At the top of a toy's 6 mm thick leg, a pair of these holds a 3 mm steel hip pin, which must not turn in them. Between the two sits an 11 mm hub with a 2.5 mm arm cord wound round it, and they have to keep the cord from slipping off. Seen along the pin, the leg lies 3.3 to 9.3 mm to one side of its centre; the leg's top is 12 mm below, with a notch for each piece 5 mm deep and 3 to 3.2 mm wide. The pin may carry 2.5 N, acting 6.3 mm behind the middle of the rear piece; the hub is 3 mm thick. Annual quantity is 4,000.

The cord lies on a diameter of 11 + 2 × 2.5 = 16 mm, so a 17 mm disc about the pin just covers it. The notch asks for a 3 mm plate, and laser-cut plywood gives disc and foot in one piece.

The foot is a tongue 5 mm deep and 6 mm wide at its lower end, where it fills the leg's thickness, and is glued in. One side runs straight from that end up to the disc, which leaves 5.8 mm at the leg's top; the other turns out to the disc from there.

The load overhangs and the cheeks stand 6 mm apart, so the rear one carries 2.5 × 12.3/6 = 5.1 N. The pin stands 6.3 mm to the side of the tongue's middle, which bends that cheek with 5.1 × 6.3 = 32 N mm. At the leg's top, the narrowest place, that is 32/(3 × 5.8²/6) = 1.9 MPa, far below what plywood bears. The hole is drilled to 2.9 mm and grips the pin.

The part in FreeCAD (millimetres):

```python
"""Hip cheek. A disc about the hip, with a tongue down into the narrow leg."""

import math
import FreeCAD as App
import Part
from FreeCAD import Vector

PLY = 3
END_PLAY = 0.3  # between plates that move on each other
PIN_GRIP = 2.9
DISC_D = 17
BLOCK_W = 8
LUG_OUT = BLOCK_W / 2 + END_PLAY  # from the axis of the leg's ankle to the outer face of the 3 mm lug that the leg is screwed to
LUG_IN = LUG_OUT + PLY
NARROW_TOP = 71
TONGUE = 5
HIP_IN, HIP_UP = 4, 83


def polar(radius, degrees):
    return Vector(radius * math.cos(math.radians(degrees)), radius * math.sin(math.radians(degrees)), 0)


right, top = HIP_IN - LUG_IN, NARROW_TOP - HIP_UP
left = right - 2 * PLY
corners = [
    Vector(left, top - TONGUE, 0),
    Vector(right, top - TONGUE, 0),
    Vector(right, top, 0),
    polar(DISC_D / 2, -60),
    polar(DISC_D / 2, 175),
]
tongue = Part.Face(Part.makePolygon(corners + corners[:1])).extrude(Vector(0, 0, PLY))
cheek = Part.makeCylinder(DISC_D / 2, PLY).fuse(tongue).removeSplitter()
cheek = cheek.cut(Part.makeCylinder(PIN_GRIP / 2, PLY))

result = cheek
Part.show(result)
```
